Main body of a robot servo motor. Stations run rearward from the mounting face; seen from behind, x is right and y up.
- Reducer: 130 square, pilot 110 h7 x 5, four M8 socket screws from behind on 145 at 45°.
- Shaft seal 47 x 7, from -5.
- Bearing 62 x 16, from 6, clamped by a plate behind it; its four M3 screws, on 67.2 at 45°, are driven from the front.
- Stator 122 across, 34 to 119; potted ends, 118 across, reach 21.2 and 133.4.
- Brake housing at 163: spigot 122.3 x 6, M5 screws at (-58.5, 38) and every 90°, 11 deep.
- Connector base 50 x 54, centred at 137.5, 67 left of the axis, M3 screws on 42 x 46; its receptacle, 25.6 x 27.6, reaches 3 inside.
- An M4 earth lug inside.

Loads: 1,110 N across the bearing, 450 N axially, 28.6 N m, 140 W of heat. Keep it light. 4,000 a year.

The housing must carry heat, hold a bearing in line with the pilot, and stay light, so I cast it in A356 and heat-treat it to T6. At 4,000 a year a gravity die is enough, and far less metal is cut than from a block. The pilot is turned first, and the stator, bearing and spigot seats are then bored from it in one chucking.

The M8 heads are 13 mm across, so each corner gets a flute of 7.1 mm radius, open to the rear for the key. That leaves 3.5 to 4.2 mm of wall there beside the stator, and 3.1 to 3.8 on the flats. The sides lean in by 0.5 degrees for the die.

In front, eight ribs, under 4 mm wide at the front, stiffen the bearing hub between cored pockets, with bosses for the plate's screws. The connector side has a flat pad with a window. The earth seat is tilted 30 degrees, so that a driver reaches it through the open rear end.

The part in build123d (millimetres):

```python
"""Stator housing."""

from functools import cache
from math import cos, radians, sin, tan
from build123d import *

FLANGE, FLANGE_T, FLANGE_R, EAR_EDGE_R = 130, 12, 9, 1.2
X_PARTING = FLANGE_T - EAR_EDGE_R
X_SHIELD = 163
SHOULDER, FLUTE_R, SHOULDER_R = 44.2, 7.1, 3.5  # corner flutes at the flange: they clear M8 socket heads by 0.5
HOUSING_DRAFT = 0.5
CORE_DRAFT = 2  # in the stator room
LOBE_A, LOBE_B = 58.5, 38
TIE_HOLES = [(-LOBE_A, LOBE_B), (LOBE_B, LOBE_A), (LOBE_A, -LOBE_B), (-LOBE_B, -LOBE_A)]
STOCK = 1.2
WASTE = STOCK + 1  # how far a cut reaches past the finished face
LEAD = 0.5  # lead-in chamfer
TAP_DRILL = {2: 1.6, 3: 2.5, 4: 3.3, 5: 4.2, 6: 5}
CLEAR = {2: 2.4, 3: 3.4, 4: 4.5, 5: 5.5, 8: 9}
LOBE_THREAD = (5, 13, 15.5)  # size, depth of thread, depth of drill
PILOT_D, PILOT_H, MOUNT_PCD = 110, 5, 145
POCKET_R0, POCKET_R1, POCKET_FLOOR, RIB_W, POCKETS = 29, 50, 2.5, 3.5, 8
SEAL_OD = 47
SEAL_W = 7
X_SEAL_SEAT = SEAL_W - PILOT_H
FRONT_OD = 62
FRONT_W = 16
X_FRONT = 6
X_PLATE = X_FRONT + FRONT_W
SEAT_PLAY = 0.01
NECK_D, RELIEF_D, X_RELIEF, X_FLOOR, FRONT_HUB_D = 43, 55, 4, 7, 71
PLATE_LIP = 1.5
PLATE_PCD = 67.2
PLATE_HOLE_D = 3.2
PLATE_BOSS_D = 10.5
PLATE_SINK_D = 6.5
X_PLATE_SEAT = 1.5
X_HUB_FACE = X_PLATE - PLATE_LIP - 0.2  # the plate stays clear of the hub, so that it always clamps the outer ring
STACK = 85
STATOR_OD = 122
X_STACK = 34
X_STACK_END = X_STACK + STACK
END_ROOM_D = 118.4
SPIGOT_D = 122.4
EARTH_ANGLE, EARTH_R, X_EARTH, EARTH_TILT, EARTH_SEAT_D = 213, 64.5, 142, 30, 10
EARTH_THREAD = (4, 8.5, 10)
X_POWER = 137.5
BASE_L = 50
BASE_W = 54
BASE_R = 4
PAD_AT = 67
BASE_SCREWS = (42, 46)
WINDOW_L = 26
WINDOW_W = 28
WINDOW_R = 5
BASE_THREAD = (3, 5.6, 6.6)


def polar(r, angle):
    return r * cos(radians(angle)), r * sin(radians(angle))


def circle_of(pcd, count, start=0):
    return [polar(pcd / 2, start + k * 360 / count) for k in range(count)]


def corners(pitches):
    return [(i * pitches[0] / 2, j * pitches[1] / 2) for i, j in ((-1, 1), (1, 1), (1, -1), (-1, -1))]


def rise(length, angle):
    return length * tan(radians(angle))


def level(z):
    return Plane.XY.offset(z)


def side_plane(off_axis, z, y=0):
    """A face on the connector side: its x runs rearward, its y up."""
    return Plane((-off_axis, y, z), x_dir=(0, 0, 1), z_dir=(-1, 0, 0))


def half_section(*points):
    """Half section of a round piece through (r, z); a third number rounds that corner."""
    with BuildSketch(Plane.XZ) as section:
        Polygon(*[p[:2] for p in points], align=None)
        for r, z, radius in (p for p in points if len(p) == 3):
            fillet(section.vertices().sort_by_distance((r, z, 0))[0], radius)
    return section.sketch


def frame_section(z, inset):
    """The motor's square section with its four flutes, drawn in by the draft."""
    across, lobe = FLANGE - 2 * inset, 2 * (SHOULDER - inset)
    with BuildSketch(level(z)) as section:
        Rectangle(across, lobe)
        Rectangle(lobe, across)
        by_radius = section.vertices().sort_by_distance((0, 0, 0))
        fillet(by_radius[4:], SHOULDER_R - inset)
        fillet(section.vertices().sort_by_distance((0, 0, 0))[:4], FLUTE_R + inset)
    return section.sketch


def drafted(sketch, length, angle):
    """A prism from the sketch, whose sides lean in by the angle."""
    base = Plane(sketch.faces()[0])
    with BuildPart() as prisms:
        for face in sketch.faces():
            with BuildPart():
                prism = extrude(face, length, dir=base.z_dir)
                draft(prism.faces().filter_by(base, reverse=True), base, angle if length > 0 else -angle)
    return prisms.part


def tapped(size, thread, drill):
    """A blind tapped hole below its mouth, ending in the drill's point."""
    core = TAP_DRILL[size] / 2
    with BuildPart() as hole:
        revolve(half_section((0, 0), (0, -drill - rise(core, 20)), (core, -drill), (core, -thread), (size / 2, -thread), (size / 2, 0)), Axis.Z)
    return hole.part


PLATE_HOLES = circle_of(PLATE_PCD, 4, 45)
MOUNT_HOLES = circle_of(MOUNT_PCD, 4, 45)
EARTH_SEAT = Plane((*polar(EARTH_R, EARTH_ANGLE), X_EARTH),
                   x_dir=(*polar(-cos(radians(EARTH_TILT)), EARTH_ANGLE), -sin(radians(EARTH_TILT))),
                   z_dir=(*polar(-sin(radians(EARTH_TILT)), EARTH_ANGLE), cos(radians(EARTH_TILT))))


@cache
def housing_casting():
    front, rear = -PILOT_H - STOCK, X_SHIELD + STOCK
    pilot_r, mouth_r, seat_r, hub_top = PILOT_D / 2 + STOCK, SPIGOT_D / 2 - STOCK, FRONT_OD / 2 - STOCK, X_HUB_FACE + STOCK
    with BuildPart() as casting:
        with BuildSketch(level(X_PARTING), mode=Mode.PRIVATE) as flange:
            RectangleRounded(FLANGE, FLANGE, FLANGE_R)
        add(drafted(flange.sketch, EAR_EDGE_R, 10))
        fillet(casting.edges().group_by(Axis.Z)[-1], EAR_EDGE_R)
        add(drafted(flange.sketch, -X_PARTING - STOCK, 1.4))
        extrude(frame_section(X_PARTING, 0), rear - X_PARTING, taper=HOUSING_DRAFT)
        revolve(half_section((0, front), (pilot_r, front), (pilot_r + 0.2, 0), (0, 0)), Axis.Z)
        # stator room, bearing hub and seal neck
        revolve(half_section((0, front), (SEAL_OD / 2 - STOCK, front), (SEAL_OD / 2 - STOCK - 0.4, X_SEAL_SEAT - STOCK), (NECK_D / 2 - STOCK - 0.3, X_SEAL_SEAT - STOCK),
                             (NECK_D / 2 - STOCK, X_FRONT + STOCK), (seat_r - 0.7, X_FRONT + STOCK, 1.5), (seat_r, hub_top), (FRONT_HUB_D / 2, hub_top), (FRONT_HUB_D / 2 + 0.7, X_FLOOR, 1.5),
                             (mouth_r - rise(rear - X_FLOOR, CORE_DRAFT), X_FLOOR, 3), (mouth_r, rear), (0, rear)), Axis.Z, mode=Mode.SUBTRACT)
        with BuildSketch(level(X_FLOOR)):
            with Locations(circle_of(FRONT_HUB_D - 1, 4, 45)):
                Circle(PLATE_BOSS_D / 2)
        extrude(amount=hub_top - X_FLOOR, taper=2.5)
        # ribbed pockets in the pilot, with bosses for the plate screws
        with BuildSketch(level(front), mode=Mode.PRIVATE) as pockets:
            Circle(POCKET_R1)
            Circle(POCKET_R0, mode=Mode.SUBTRACT)
            with PolarLocations(POCKET_R1 / 2, POCKETS):
                Rectangle(POCKET_R1 + 2, RIB_W, mode=Mode.SUBTRACT)
            with Locations(PLATE_HOLES):
                Circle(PLATE_BOSS_D / 2, mode=Mode.SUBTRACT)
            fillet(pockets.vertices(), 2)
        with BuildPart(mode=Mode.SUBTRACT) as cores:
            extrude(pockets.sketch, POCKET_FLOOR - front, taper=3.5)
            fillet(cores.edges().group_by(Axis.Z)[-1], 1.2)
        # connector pad and lead window
        with BuildSketch(side_plane(PAD_AT - 4, X_POWER), mode=Mode.PRIVATE) as pad:
            RectangleRounded(BASE_L + 0.3, BASE_W + 0.3, BASE_R)
        add(drafted(pad.sketch, 4 + STOCK, 2.3))
        with BuildSketch(side_plane(PAD_AT + STOCK, X_POWER), mode=Mode.PRIVATE) as window:
            RectangleRounded(WINDOW_L + 1.5, WINDOW_W + 1.5, WINDOW_R)
        add(drafted(window.sketch, -13, 3), mode=Mode.SUBTRACT)
    return casting.part


STATOR_BORE = [(SPIGOT_D / 2 + LEAD, X_SHIELD), (SPIGOT_D / 2, X_SHIELD - 1.4), (SPIGOT_D / 2, X_STACK_END + 2), (STATOR_OD / 2, X_STACK_END + 1), (STATOR_OD / 2, X_STACK),
               (END_ROOM_D / 2, X_STACK), (END_ROOM_D / 2, X_HUB_FACE)]
FRONT_SEAT_R = (FRONT_OD + SEAT_PLAY) / 2
FRONT_BORE = [(FRONT_SEAT_R + LEAD, X_HUB_FACE), (FRONT_SEAT_R, X_HUB_FACE - LEAD), (FRONT_SEAT_R, X_FRONT), (RELIEF_D / 2, X_FRONT), (RELIEF_D / 2, X_RELIEF)]
SEAL_BORE = [(SEAL_OD / 2 + LEAD, -PILOT_H), (SEAL_OD / 2, 1 - PILOT_H), (SEAL_OD / 2, X_SEAL_SEAT), (NECK_D / 2, X_SEAL_SEAT), (NECK_D / 2, X_RELIEF)]

with BuildPart() as housing:
    add(housing_casting())
    revolve(half_section((0, -PILOT_H - WASTE), (FLANGE, -PILOT_H - WASTE), (FLANGE, 0), (PILOT_D / 2, 0), (PILOT_D / 2, LEAD - PILOT_H), (PILOT_D / 2 - LEAD, -PILOT_H),
                         *SEAL_BORE, *FRONT_BORE[::-1], *STATOR_BORE[::-1],
                         (FLANGE, X_SHIELD), (FLANGE, X_SHIELD + WASTE), (0, X_SHIELD + WASTE)), Axis.Z, mode=Mode.SUBTRACT)
    with BuildSketch():
        with Locations(MOUNT_HOLES):
            Circle(CLEAR[8] / 2)
    extrude(amount=FLANGE_T, mode=Mode.SUBTRACT)
    with Locations(Plane((0, 0, -PILOT_H), z_dir=(0, 0, -1))), Locations(PLATE_HOLES):
        CounterBoreHole(PLATE_HOLE_D / 2, PLATE_SINK_D / 2, PILOT_H + X_PLATE_SEAT, PILOT_H + X_PLATE)
    with Locations(level(X_SHIELD)), Locations(TIE_HOLES):
        add(tapped(*LOBE_THREAD), mode=Mode.SUBTRACT)
    split(bisect_by=side_plane(PAD_AT, 0), keep=Keep.BOTTOM)
    with Locations(side_plane(PAD_AT, X_POWER)), Locations(corners(BASE_SCREWS)):
        add(tapped(*BASE_THREAD), mode=Mode.SUBTRACT)
    # earth seat, slanted so that a driver reaches it through the mouth
    with Locations(EARTH_SEAT):
        Cylinder(EARTH_SEAT_D / 2, 25, align=(Align.CENTER, Align.CENTER, Align.MIN), mode=Mode.SUBTRACT)
        add(tapped(*EARTH_THREAD), mode=Mode.SUBTRACT)

result = housing.part
```
